On a drone's landing gear a crossbar holds each pair of splayed legs together. Each joint is a shell in two halves, split in the plane of the tubes. Design the half that the screws enter first; the other holds their nuts.

From the point where the tubes' axes cross:

- The leg, a 20 mm tube, passes straight through.
- The crossbar, also 20 mm, ends 15 mm from that point. It leans from square by 15.5 degrees, toward the leg's upper end.
- One M3 x 30 screw crosses the leg 20 mm below the point.
- Two M3 x 12 screws stand 43 mm along the crossbar, 17.5 mm to either side of its axis.
- A hard landing pulls the crossbar outward with about 130 N.
- The joint must come apart to change a bent tube. It meets mud, spray and sun.
- Need: 8,000 a year.

Splitting the joint along both tubes lets this half leave its mould in one straight pull, with no side cores for the two crossing bores. PA6-GF30 is stiff enough to clamp and stands the wet.

Each tube lies in a 20.1 mm seat under a wall of about 2.9 mm. The seat along the leg is 58 mm long; the crossbar's grip is 35 mm and ends on a step that sets its depth. The face is cut back by 0.4 mm, so with an equal half opposite a 0.8 mm gap remains and the screws press on the tubes, not half on half.

The two short screws stand in ears beside the crossbar. To hold 130 N at a friction of 0.2, they must press with 130 / (2 x 0.2) = 325 N, easy for two M3. The long screw passes through the leg itself, in a round boss, so the joint cannot slide along it. All holes are 3.4 mm.

The ear nearer the leg's upper end reaches 34 mm up the leg, past the end of the leg's seat at 29 mm. Its screw stands 28.4 mm up the leg from the crossing: an ear that ended level with the seat would leave the hole open at the side, 3.1 mm wide, and an M3 screw could slip out. So the cut that shapes the ends of the leg's seat spares this ear, which keeps its full 9 mm beside the crossbar's sleeve, and 2.8 mm of it outside the hole. The half that holds the nuts needs the same ear: its designer is asked to carry it 34 mm up the leg too.

The model, in FreeCAD:

```python
"""Crossbar tee head half. The origin is where the tubes' axes cross; +x points down the leg, and the screws enter from +z."""

import math
import FreeCAD as App
import Part
from FreeCAD import Vector

DRAFT = 1
DEEP_DRAFT = 0.6
WALL = 3
CLEAR = {3: 3.4, 4: 4.5, 6: 6.6}  # ISO 273 clearance holes
EAR_HALF = 4.5
EAR_OUT = 9
EAR_LONG = 12
GRIP_PLAY, LEAD_IN = 0.1, 0.6
TRAP_FLATS, TRAP_WALL = 5.7, 1.5
GEAR_TUBE, GEAR_WALL = 20, 1.5
LEG_SPLAY = 15.5
TEE_GAP = 0.8  # between the halves of a crossbar tee
TEE_SEAT = 15
TEE_BRANCH = 50
TEE_BOLT_AT = 20
CROSS_TEE_HALF = 29
GEAR_BORE, GEAR_SLEEVE = GEAR_TUBE + GRIP_PLAY, GEAR_TUBE + 2 * WALL
FAR = 400  # past any piece
ORIGIN, X, Y, Z = Vector(0, 0, 0), Vector(1, 0, 0), Vector(0, 1, 0), Vector(0, 0, 1)


def tan(degrees):
    return math.tan(math.radians(degrees))


def box(x0, x1, y0, y1, z, r=0):
    """A rectangular wire at height z, with corners of radius r."""
    if not r:
        return Part.makePolygon([Vector(x0, y0, z), Vector(x1, y0, z), Vector(x1, y1, z), Vector(x0, y1, z), Vector(x0, y0, z)])
    arcs = [
        Part.makeCircle(r, Vector(x1 - r, y1 - r, z), Z, 0, 90),
        Part.makeCircle(r, Vector(x0 + r, y1 - r, z), Z, 90, 180),
        Part.makeCircle(r, Vector(x0 + r, y0 + r, z), Z, 180, 270),
        Part.makeCircle(r, Vector(x1 - r, y0 + r, z), Z, 270, 360),
    ]
    edges = []
    for a, b in zip(arcs, arcs[1:] + arcs[:1]):
        edges += [a, Part.makeLine(a.valueAt(a.LastParameter), b.valueAt(b.FirstParameter))]
    return Part.Wire(edges)


def prism(x0, x1, y0, y1, z0, z1, draft, r=0):
    """A rectangle drawn at z0 and extruded to z1; the draft narrows it on the way."""
    d = (z1 - z0) * tan(draft)
    low = box(x0, x1, y0, y1, z0, r)
    high = box(x0 + d, x1 - d, y0 + d, y1 - d, z1, r - d if r else 0)
    return Part.makeLoft([low, high], True, True)


def turned(profile, axis):
    """A closed section in the XY plane, revolved."""
    return Part.Face(Part.makePolygon([Vector(*p) for p in profile + profile[:1]])).revolve(ORIGIN, axis, 360)


def lean(shape):
    """The branch leans from y."""
    return shape.rotated(ORIGIN, Z, LEG_SPLAY)


SIDES = (1, -1)  # toward the leg's lower end, and its upper end
EAR_SCREWS = [Vector(s * (GEAR_SLEEVE / 2 + EAR_OUT / 2), TEE_BRANCH - EAR_LONG / 2 - 1, 0) for s in SIDES]


def through_bore(half):
    """A parallel bore along x with a lead-in at both its ends."""
    r = GEAR_BORE / 2
    return turned([
        (-half, 0), (half, 0), (half, r + LEAD_IN), (half - LEAD_IN, r),
        (-half + LEAD_IN, r), (-half, r + LEAD_IN),
    ], X)


def tee_seat():
    """The hollow of a tee's branch, which lies along y."""
    r, inner = GEAR_BORE / 2, GEAR_TUBE / 2 - GEAR_WALL
    return turned([
        (0, 0), (inner - TEE_SEAT * tan(DRAFT), 0), (inner, TEE_SEAT), (r, TEE_SEAT),
        (r, TEE_BRANCH - LEAD_IN), (r + LEAD_IN, TEE_BRANCH), (0, TEE_BRANCH),
    ], Y)


def tee(half, ears):
    """x along the tube that passes through; the branch leans from y."""
    r = GEAR_SLEEVE / 2
    sleeve = Part.makeCylinder(r, 2 * half, Vector(-half, 0, 0), X)
    solids = [lean(Part.makeCylinder(r - 0.1, TEE_BRANCH, ORIGIN, Y))]
    for ear, s in zip(ears, SIDES):
        x0 = ear.x - EAR_OUT / 2 - 2 * (s > 0)
        x1 = ear.x + EAR_OUT / 2 + 2 * (s < 0)
        solids.append(lean(prism(x0, x1, ear.y - EAR_LONG / 2, ear.y + EAR_LONG / 2, 0, EAR_HALF, DEEP_DRAFT, 1.5)))
    boss_r, boss_high = (TRAP_FLATS + 2 * TRAP_WALL + 0.4) / 2, r + 0.4
    bolt = Vector(TEE_BOLT_AT, 0, 0)
    solids.append(Part.makeCone(boss_r, boss_r - boss_high * tan(DEEP_DRAFT), boss_high, bolt))
    body = sleeve.multiFuse(solids).removeSplitter()

    body = body.cut(through_bore(half)).cut(lean(tee_seat()))
    holes = [Part.makeCylinder(CLEAR[3] / 2, 2 * (r + 1), bolt - Z * (r + 1))]
    holes += [lean(Part.makeCylinder(CLEAR[3] / 2, 2 * (r + 1), ear - Z * (r + 1))) for ear in ears]
    for hole in holes:
        body = body.cut(hole)
    return body


# in two halves that close round leg and crossbar
part = tee(CROSS_TEE_HALF, EAR_SCREWS)
seat_ends = prism(-CROSS_TEE_HALF, CROSS_TEE_HALF, -FAR, FAR, TEE_GAP / 2, GEAR_TUBE, DRAFT)
ear_room = prism(-FAR, 0, GEAR_SLEEVE, FAR, TEE_GAP / 2, GEAR_TUBE, DRAFT)  # the upper ear reaches past the leg's seat, and stays whole round its screw
part = part.common(seat_ends.fuse(ear_room).removeSplitter())
part = part.common(lean(prism(-FAR, FAR, -FAR, TEE_BRANCH, 0, GEAR_TUBE, DRAFT)))

result = part.removeSplitter()
Part.show(result)
```
